- Closes a round opening at the end of a hollow robot arm, and holds the gland through which the cable bundle passes.
- Datum: the opening's axis, on the sealing face. The opening is 128 mm in diameter, and the face round it lies in a 152 mm recess.
- Eight M5 threads on a 139 mm circle, the first at 22.5°.
- A flat rubber gasket, 1 mm thick, goes underneath.
- The gland is M50 x 1.5, on the axis. Its thread is 14 mm long and also has to pass a 1 mm sealing ring and take a 6 mm lock nut.
- The cable loop outside tugs lightly at the gland as the arm swings.
- Coolant mist, IP65.
- 1,200 a year, two for each robot.

This is a flat lid under light load, so a disc cut from sheet does the job. Aluminium 5052 in 3 mm thickness is laser-cut in one pass and painted. It needs no bend and no machining.

The disc is 150 mm across and drops into the 152 mm recess with 1 mm to spare all round. It covers the sealing face in a band 11 mm wide. The eight 5.5 mm holes lie in the middle of that band, with 2.75 mm of its width left on either side.

Neighbouring screws are 139 × sin 22.5° = 53 mm apart, which lets a thin plate press the gasket evenly.

The central hole is 50.5 mm, a clearance hole for the gland. Sealing ring, sheet and lock nut together use about 10 mm of its 14 mm thread, so the gland is clamped by its nut and the sheet needs no thread.

The part in build123d (millimetres):

```python
"""Hub cap. Its underside is on z = 0: that is the top of the gasket, not the sealing face. The outside is toward +z."""

import math
from collections import namedtuple
from build123d import *

def polar(radius, angle):
    return radius * math.cos(math.radians(angle)), radius * math.sin(math.radians(angle))


def circle_of(count, pcd, first=0):
    return [polar(pcd / 2, first + 360 * k / count) for k in range(count)]


Metric = namedtuple("Metric", "pitch core clearance counterbore head key")
METRIC = {3: Metric(0.5, 2.5, 3.4, 6.5, 5.5, 2.5), 4: Metric(0.7, 3.3, 4.5, 8, 7, 3), 5: Metric(0.8, 4.2, 5.5, 10, 8.5, 4), 6: Metric(1, 5, 6.6, 11, 10, 5),
          8: Metric(1.25, 6.8, 9, 15, 13, 6), 10: Metric(1.5, 8.5, 11, 18, 16, 8), 12: Metric(1.75, 10.2, 13.5, 22, 18, 10)}
POINT = 0.3  # a drill's point, in diameters


def drill_of(holes):
    """Diameter and depth of the drill that opens these holes."""
    if holes.kind == "tap":
        return holes.d - holes.fine if holes.fine else METRIC[holes.d].core, holes.depth + 2 * (holes.fine or METRIC[holes.d].pitch)
    return (round(holes.d - (0.2 if holes.d < 13 else 0.5), 1), holes.depth + 1) if holes.kind == "ream" else (holes.d, holes.depth)


SHEET = 3  # the cap's thickness
GLAND_HOLE = 50.5
CAP_D = 150
CAP_BOLTS = circle_of(8, 139, 22.5)


def outline(points, plane=Plane.XY):
    """A face through points (u, v); a third number rounds that corner, or chamfers it if it is negative."""
    corners, spans = [Vector(*p[:2]) for p in points], []
    for k, (p, corner) in enumerate(zip(points, corners)):
        if len(p) == 2:
            spans.append([corner])
            continue
        a, b = ((other - corner).normalized() for other in (corners[k - 1], corners[(k + 1) % len(corners)]))
        if p[2] < 0:
            spans.append([corner - a * p[2], corner - b * p[2]])
            continue
        half = math.acos(a.dot(b)) / 2
        leg, rise = p[2] / math.tan(half), p[2] / math.sin(half) - p[2]
        spans.append([corner + a * leg, corner + (a + b).normalized() * rise, corner + b * leg])
    edges = []
    for span, following in zip(spans, spans[1:] + spans[:1]):
        edges += [(Edge.make_three_point_arc if len(span) == 3 else Edge.make_line)(*span)] if len(span) > 1 else []
        edges += [Edge.make_line(span[-1], following[0])] if (span[-1] - following[0]).length > 1e-6 else []
    return plane * Face(Wire(edges))


def half_section(points, axis="Z", origin=(0, 0, 0)):
    """The face (radius, height) that is revolved about an axis."""
    return outline(points, {"X": Plane.ZX, "Y": Plane.ZY, "Z": Plane.XZ}[axis]).translate(origin)


def drilled(*groups):
    """What drills, taps and reamers take out: threads at their major diameter, the drill's point below."""
    cutters = []
    for h in groups:
        drill, deep = drill_of(h)
        wall = [(h.d / 2, 0), (h.d / 2, -h.depth)] + ([(drill / 2, -h.depth), (drill / 2, -deep)] if deep > h.depth else [])
        mouth = [(0, h.sink), (h.sink_d / 2, h.sink), (h.sink_d / 2, 0)] if h.sink else [(0, 0)]
        one = Solid.revolve(half_section([*mouth, *wall, (0, -deep - POINT * drill)]), 360, Axis.Z)
        cutters += [one.moved(Plane(spot, z_dir=h.out).location) for spot in h.spots]
    return cutters


def plate(shape, thick, holes=(), windows=(), cut=()):
    """A flat piece: its outline, round holes (diameter, points), windows, and holes that are drilled afterwards."""
    with BuildPart() as p:
        with BuildSketch():
            add(outline(shape)) if isinstance(shape, list) else Circle(shape / 2)
            for d, points in holes:
                with Locations(*points):
                    Circle(d / 2, mode=Mode.SUBTRACT)
            for window in windows:
                add(outline(window), mode=Mode.SUBTRACT)
        extrude(amount=thick)
        if cut:
            add(drilled(*cut), mode=Mode.SUBTRACT)
    return p.part


Flat = namedtuple("Flat", "shape thick holes windows", defaults=((), ()))
M4_HOLE, M5_HOLE, M6_HOLE = (METRIC[size].clearance for size in (4, 5, 6))
HUB_CAP = Flat(CAP_D, SHEET, [(M5_HOLE, CAP_BOLTS), (GLAND_HOLE, [(0, 0)])])

result = plate(*HUB_CAP)
```
